A rotor with surface magnets has to be balanced in two planes, by adding putty. Design the piece that closes each end of its core and takes that putty; 40,000 a year, the same at both ends.

From the shaft axis: the seat is a knurl 22.06 across. The core is 34 across, with magnets out to 43.6 and a band over them to 44. The end sheet has four pegs on a 29 circle, 90° apart, 1.5 across and 0.25 proud; your piece must lie flat on the sheet all the same. At the front there is exactly 2.5 mm between the core and a collar 24.5 across. It must not lead the magnets' flux round the end. Speed is 5000 rpm at most.

Steel would short the magnets at their ends, so the ring is bronze. It is a flat plate with straight holes, which pressing and sintering give without machining: core rods form the bore and the holes.

It is 2.5 thick to fill the space between collar and core. The outside is 42, so it covers most of the magnets' end faces and stays 1 mm inside the band's outer surface all round. The 22 bore presses on the knurl.

Eight 6 mm holes on a 32 circle do two jobs. They hold the putty, with a place every 45°, and four of them swallow the end sheet's pegs with 0.7 mm to spare, so the ring lies flat. Two millimetres of metal remain between a hole and the bore, and as much between a hole and the outside. Each hole takes 71 mm³. With putty of 2 g/cm³, four neighbouring holes filled flush shift the balance by 5.9 g·mm, while grade G 2.5 at 5000 rpm lets 1.6 g·mm stand at each end of this rotor of about 0.65 kg. Holes of 3 mm on the pegs' own circle would shift it by only 1.3 g·mm, less than the grade lets stand, and nearly every rotor that needs correcting would be lost. A rotor too far out for the larger holes still has to be rejected, not corrected.

CAD program (build123d, mm):

```python
"""Balancing ring."""

from build123d import *

POLES = 8
CORE_BORE = 22
RING_OD, RING_T, RING_HOLE, RING_PCD = 42, 2.5, 6, 32  # balancing rings; their holes clear the end sheets' half-shears


def ring(outside, inside, length):
    with BuildPart() as part:
        with BuildSketch():
            Circle(outside / 2)
            Circle(inside / 2, mode=Mode.SUBTRACT)
        extrude(amount=length)
    return part.part


with BuildPart() as plate:
    add(ring(RING_OD, CORE_BORE, RING_T))
    with PolarLocations(RING_PCD / 2, POLES):  # take the balancing putty
        Hole(RING_HOLE / 2)

result = plate.part
```
